Half of a temperature chamber's outer skin is wanted, the half that carries the door. Six a year. Outside, the chamber is 1,006 wide and 1,210 high; this half runs from the middle of the floor round to the middle of the roof, 882 deep.

Positions: h above the floor, d behind the front edge, x from the middle.

- Three hinges on the side: M6 pairs at h 140, 605 and 1,070, each ±32, d 25.5.
- Mounting strips at d 113 and 657, M10: eight on the side at 116 pitch, centred on h 592; four each on floor and roof at x 65.5 to 458.5.
- Lifting eyes, M10: roof, x 470, d 55 and 830.
- Table shaft: 200 mm hole, centred at x 0, d 385.
- M12 × 1 connectors: side h 434, roof x 400, both d 47.
- Earth screw, M6: floor, x 440, d 25.

The 63 kg door, with someone leaning on it, pulls its top hinge with 880 N. The chamber turns over in use.

A channel with two bends makes half the box from one blank, and puts the seam with the other half along the middle of floor and roof, away from hinges and corners. DC01 folds and welds well.

The sheet is 2.66 mm thick, with an inside radius of 4 mm. That is too thin for loaded threads, so hinges, strips and eyes get plain clearance holes, with their threads in plates behind. Only the light M12 × 1 connectors are threaded into the sheet; at 1 mm pitch they get about two and a half turns.

The holes for the fittings are drilled after folding. The shaft's opening is a half circle at the floor's seam, and the other half of the skin completes it.

A hand meets only the front edge, so that one is broken by 0.4 mm; the other straight edges disappear in welds.

CAD program (FreeCAD, mm):

```python
"""Hinge side shell. The origin lies on the table shaft's axis, 400 above the floor and 385 behind the front edge: h is z + 400, and d is y + 385."""

import FreeCAD as App
import Part
from FreeCAD import Vector

SEAT_Y = 230
CHAMBER_X, CHAMBER_Z, CHAMBER_H = 503, 205, 605
CHAMBER_Y0, CHAMBER_Y1, SHELL_T, SHELL_BEND = -385, 500, 2.66, 4
CHAMBER_Z0, CHAMBER_Z1 = CHAMBER_Z - CHAMBER_H, CHAMBER_Z + CHAMBER_H
STRIP_HOLE = 42
SIDE_STRIP_Z = 192
SIDE_PITCH = 116
END_PITCH_IN = 131
BACK_T = 3.04
HINGE_Y = -387.5
HINGE_PITCH = 465
EYE_X, EYE_YS = 470, (-330, 445)    # the front pair and the rear pair
SLEEVE_BORE_R = 100
STRAP_X, STRAP_YS = 440, (-360, -409)   # the strap under the lower hinge: on the chamber, on the door
CLEARANCE = {3: 3.4, 4: 4.5, 5: 5.5, 6: 6.6, 8: 9.0, 10: 11.0, 12: 13.5, 16: 17.5}
EDGE_BREAK = 0.4
UP = Vector(0, 0, 1)
DOWN = Vector(0, 0, -1)
WEST = Vector(-1, 0, 0)
BOTH = (1, -1)


def row(pitch, count):
    return [pitch * (k - (count - 1) / 2) for k in range(count)]


def rounded_block(x0, x1, y0, y1, z0, z1, radius):
    """A box whose two edges along y at x1 are rounded."""
    box = Part.makeBox(x1 - x0, y1 - y0, z1 - z0, Vector(x0, y0, z0))
    bends = [e for e in box.Edges
             if abs(e.CenterOfMass.x - x1) < 1e-3 and abs(e.CenterOfMass.y - (y0 + y1) / 2) < 1e-3
             and min(abs(e.CenterOfMass.z - z0), abs(e.CenterOfMass.z - z1)) < 1e-3]
    return box.makeFillet(radius, bends)


def holes(points, along, d, depth):
    """Cutters that start 1 before the sheet and end 1 behind it."""
    return [Part.makeCylinder(d / 2, depth + 2, Vector(*p) - along, along) for p in points]


def clear(points, along, size, depth):
    return holes(points, along, CLEARANCE[size], depth)


def fine(points, along, depth):
    """M12 x 1, for a sensor connector or a drain fitting."""
    return holes(points, along, 12, depth)


SIDE_SCREWS_IN = row(SIDE_PITCH, 8)
END_SCREWS_IN = row(END_PITCH_IN, 8)
SHELL_Y1 = CHAMBER_Y1 - BACK_T
STRIP_Y = SEAT_Y + STRIP_HOLE
HINGE_ZS = [CHAMBER_Z + z for z in row(HINGE_PITCH, 3)]
HINGE_SCREW_Y = 28
HINGE_SCREWS = row(64, 2)
LEAD_SHELL = (-338, 34)
LEAD_ROOF = (400, -338)

outside = rounded_block(0, CHAMBER_X, CHAMBER_Y0, SHELL_Y1, CHAMBER_Z0, CHAMBER_Z1, SHELL_BEND + SHELL_T)
inside = rounded_block(-1, CHAMBER_X - SHELL_T, CHAMBER_Y0 - 1, SHELL_Y1 + 1,
                       CHAMBER_Z0 + SHELL_T, CHAMBER_Z1 - SHELL_T, SHELL_BEND)
half = outside.cut(inside)

front = [e for e in half.Edges if abs(e.CenterOfMass.y - CHAMBER_Y0) < 1e-3 and e.CenterOfMass.x > 1]
half = half.makeChamfer(EDGE_BREAK, front)

# turned so that the cylinder's seam lies outside the sheet
sleeve = Part.makeCylinder(SLEEVE_BORE_R, SHELL_T + 2, Vector(0, 0, CHAMBER_Z0 - 1))
sleeve.rotate(Vector(0, 0, 0), UP, 180)

cutters = [sleeve]
cutters += clear([(CHAMBER_X, t * STRIP_Y, SIDE_STRIP_Z + z) for t in BOTH for z in SIDE_SCREWS_IN], WEST, 10, SHELL_T)
cutters += clear([(x, t * STRIP_Y, z) for t in BOTH for x in END_SCREWS_IN if x > 0
                  for z in (CHAMBER_Z0, CHAMBER_Z1 - SHELL_T)], UP, 10, SHELL_T)
cutters += clear([(EYE_X, y, CHAMBER_Z1) for y in EYE_YS], DOWN, 10, SHELL_T)
cutters += clear([(CHAMBER_X, HINGE_Y + HINGE_SCREW_Y, z + dz) for z in HINGE_ZS for dz in HINGE_SCREWS], WEST, 6, SHELL_T)
cutters += fine([(CHAMBER_X, *LEAD_SHELL)], WEST, SHELL_T)
cutters += fine([(*LEAD_ROOF, CHAMBER_Z1)], DOWN, SHELL_T)
cutters += clear([(STRAP_X, STRAP_YS[0], CHAMBER_Z0)], UP, 6, SHELL_T)

result = half.cut(cutters)
Part.show(result)
```
